In a four-pole, 50 Hz alternator, this part leads the magnetic flux, 52 mWb a pole, round a laminated rotor 356 mm in diameter and 350 mm long, with an air gap of 2 mm. It holds 48 winding bundles, each 13 mm wide and 38 mm deep, which are laid in wire by wire from 1.6 mm wire and shut in by wedges 1.5 mm thick and 12.8 mm wide. Six evenly spaced bars, 20 mm square, with inner faces 269.8 mm from the shaft's axis, take its torque of 1,850 N m to the frame and leave room for cooling air between them; 200 alternators are built a year.

The flux alternates at 50 Hz, and solid steel would heat up with eddy currents. The core is therefore a stack of punched 0.5 mm sheets of M400-50A, pressed together on a mandrel to 350 mm and welded along the back.

The bore is 360 mm, for the 2 mm gap, and the discs left from it are large enough for the 356 mm rotor sheets. Each slot is 13 mm wide, for the bundle and its wedge, but its mouth is only 4 mm: the 1.6 mm wire passes, while the 1.5 mm lips hold the wedge.

The outside diameter of 540 mm leaves 49 mm of steel behind the slots. Half a pole's flux passes there: 0.026 Wb / (0.049 x 0.35 m²) = 1.5 T. Six shallow flats, 20.2 mm wide, seat the bars, each of which takes 1,850 / 0.27 / 6 = 1.14 kN.

CAD program (FreeCAD, mm):

```python
"""Stator core."""

import FreeCAD as App
import Part
from FreeCAD import Vector

BACK_BAR = 20
BACK_BARS = 6
CORE_L = 350
STATOR_D = 540
STATOR_BORE = 360
SLOTS = 48
SLOT_W = 13
SLOT_H = 38
SLOT_LIP = 1.5
SLOT_WEDGE_T = 1.5
SLOT_R = STATOR_BORE / 2 + SLOT_LIP
BACK_BAR_R = STATOR_D / 2 - 0.2


def slots(count, radius, w, h, rotation=0):
    box = Part.makeBox(h, w, CORE_L, Vector(radius, -w / 2, 0))
    return [
        box.rotated(Vector(0, 0, 0), Vector(0, 0, 1), rotation + i * 360 / count)
        for i in range(count)
    ]


core = Part.makeCylinder(STATOR_D / 2, CORE_L).cut(Part.makeCylinder(STATOR_BORE / 2, CORE_L))
# Turn the cylinder seams into a back bar groove and a slot, where they are cut away
core = core.rotated(Vector(0, 0, 0), Vector(0, 0, 1), 30)

core = core.cut(slots(BACK_BARS, BACK_BAR_R, BACK_BAR + 0.2, BACK_BAR, rotation=90))
core = core.cut(slots(SLOTS, SLOT_R, SLOT_W, SLOT_WEDGE_T + SLOT_H))
core = core.cut(slots(SLOTS, STATOR_BORE / 2 - 1, 4, SLOT_LIP + 2))

result = core
Part.show(result)
```
